The thumb of a robot hand needs a root that swings it and holds its curling actuator.

Datum: the swing servo's horn face, 13 mm across, with four M2 threads on a 9 mm circle. The thumb's pivot, a 3 mm pin, lies 42 mm from the swing axis and 56.5 mm back past the horn face, on the servo's side. On it turns a segment with a tongue 10 mm wide and 18.6 mm round.

From the pivot, the actuator's line leans 17° toward the swing axis. The actuator is 12 × 12 × 42 mm and starts 19 mm from the pivot; two M2 threads in its back lie 17 and 35 mm further on. Its back face is in line with the pivot. The rod pulls a 2 mm pin in the tongue, 7 mm from the pivot, with 180 N, 300 N at peak. A link's 2 mm pin is anchored 5 mm behind the pivot and 0.7 mm toward the actuator. The link pulls with up to 240 N.

The swing torque is 1 N m, 1.5 N m at peak. 80 a year, please.

Fork and actuator housing are in line, but the lug is tilted 17° to them, and all three are cut from several sides. Milled, they would take many set-ups; printed in PA12 powder they are one piece, and at 80 a year no mould is needed.

The body is 18 mm wide. The actuator drops into an open pocket, 12.6 mm wide, which leaves side walls of 2.7 mm. Two M2 screws hold it through a 3 mm floor. A window in each side saves material.

At the pivot the body narrows to a fork, 16 mm wide with a 10.6 mm slot for the tongue. At peak the rod's force alone presses the pin on the ears with 300 / (3 × 5.4) = 19 MPa. The link's pull comes back through the same pin, so together it is up to (300 + 240) / (3 × 5.4) = 33 MPa. PA12 yields at about 45 MPa, so the ears hold. A 3.4 mm hole lets the rod's pin be pushed through the ears into the tongue.

The lug lies square to the swing axis and slides onto the horn from the side. It is 18 mm wide and 8 mm thick, with the screws' heads sunk to leave 5 mm.

The part in OpenSCAD (millimetres):

```openscad
// Thumb base. The origin is the thumb's pivot: y runs along its pin, z along the actuator's line, and x toward the swing axis.
// The lug is drawn round the swing axis, with the horn's face at z = -8.5, and then moved to its place.

$fn = 96;
eps = 0.01;

CLEAR = 2.4;  // M2, ISO 273, medium
CAP_HEAD = 3.8;  // M2, ISO 4762

FINGER_BACK = -8.5;
FINGER_HALF = 8;
EAR_R = 8;
TONGUE_HALF = 5;
CURL = 85;
THUMB_OPEN = 50;
LINK_ARM = 5;
ROD_ARM = 7;
LINK_ANCHOR = polar(LINK_ARM, 180 + CURL / 2 - THUMB_OPEN);
ROD_PIN = polar(ROD_ARM, -CURL / 2);
ACTUATOR_Z = [19, 61];
ACTUATOR_HOLES = [[0, 36], [0, 54]];  // y, z
PIVOT_PIN = 3;  // hardened: the link pulls with up to 240 N
LINK_PIN = 2;
PIN_BOND = 0.2;
SERVO_TOP = -12;
HORN_TOP = SERVO_TOP + 3.5;
HORN_HOLES = [for (k = [0:3]) polar(9 / 2, 45 + 90 * k)];
THUMB_LUG = 8;  // the lug on the horn
HORN_GRIP = 5;  // what is left of it under the screws' heads

function polar(r, angle) = r * [cos(angle), sin(angle)];

function unit(v) = v / norm(v);

// The arc that rounds corner p, between a and b, of a counterclockwise outline.
function corner(a, p, b, r, steps = 24) =
    let (
        d = unit(p - a),
        e = unit(b - p),
        turn = atan2(cross(d, e), d * e),
        centre = p + unit(e - d) * r / cos(turn / 2),
        first = atan2(d[1], d[0]) - 90
    )
    [for (k = [0:steps]) centre + polar(r, first + turn * k / steps)];

function xy(p) = [p[0], p[1]];

// A polygon; a corner is rounded by its own third number.
module outline(points) {
    n = len(points);
    polygon([
        for (i = [0:n - 1])
            let (p = points[i])
            each len(p) > 2
                ? corner(xy(points[(i + n - 1) % n]), xy(p), xy(points[(i + 1) % n]), p[2])
                : [p]
    ]);
}

module panel(u0, u1, v0, v1) {
    translate([u0, v0]) square([u1 - u0, v1 - v0]);
}

// A sketch in (y, z), extruded along x.
module slab_x(start, end) {
    translate([start, 0, 0]) rotate([90, 0, 90])
        linear_extrude(end - start) children();
}

// A sketch in (x, z), extruded along y.
module slab_y(start, end) {
    translate([0, end, 0]) rotate([90, 0, 0])
        linear_extrude(end - start) children();
}

module bore_y(diameter, start, end, centre = [0, 0]) {
    slab_y(start, end) translate(centre) circle(d = diameter);
}

// A clearance hole and a counterbore, from where the head bears up along z.
module screw_seat(grip, depth = 80) {
    translate([0, 0, -grip - 1]) cylinder(d = CLEAR, h = grip + 2);
    cylinder(d = CAP_HEAD + 0.9, h = depth);
}

// Holes in the fork's ears: for the pivot, for the pin that anchors a link, and to push the crank pin through into the tongue.
module fork_end() {
    bore_y(PIVOT_PIN + PIN_BOND, -10, 10);
    bore_y(3.4, -10, 10, ROD_PIN);
    bore_y(LINK_PIN + PIN_BOND, -10, 10, LINK_ANCHOR);
}

module lug() {
    difference() {
        translate([0, 0, HORN_TOP]) linear_extrude(THUMB_LUG) {
            circle(d = 18);
            panel(-20, 0, -9, 9);
        }
        for (p = HORN_HOLES) translate([p[0], p[1], HORN_TOP]) {
            translate([0, 0, -eps]) cylinder(d = 2.2, h = THUMB_LUG + 2 * eps);
            translate([0, 0, HORN_GRIP]) cylinder(d = 4.3, h = THUMB_LUG - HORN_GRIP + eps);
        }
    }
}

module body() {
    intersection() {
        translate([0, 0, -EAR_R - 1]) linear_extrude(70 + EAR_R + 1)
            outline([[FINGER_BACK, -9, 5], [14, -9, 2], [14, 9, 2], [FINGER_BACK, 9, 5]]);
        slab_y(-10, 10) {
            outline([[0, 0], [15, 19], [15, 68, 2], [-5, 68, 6], [-9, 5], [-6, 5]]);
            circle(EAR_R);
        }
    }
}

difference() {
    union() {
        body();
        rotate([0, -17, 0]) translate([42, 0, 65]) lug();
    }
    for (side = [0, 1]) mirror([0, side, 0])
        bore_y(2 * EAR_R + 6, FINGER_HALF, 10);
    bore_y(2 * EAR_R + 3.6, -TONGUE_HALF - 0.3, TONGUE_HALF + 0.3);
    slab_x(0, 16) {
        panel(-6.3, 6.3, ACTUATOR_Z[0] - 0.3, ACTUATOR_Z[1] + 0.3);
        panel(-2.5, 2.5, 0, 20);
    }
    slab_y(-10, 10)  // window
        outline([[2, 28, 2.9], [8, 28, 2.9], [8, 52, 2.9], [2, 52, 2.9]]);
    fork_end();
    for (hole = ACTUATOR_HOLES)
        translate([-3, hole[0], hole[1]]) rotate([0, -90, 0]) screw_seat(3);
}
```
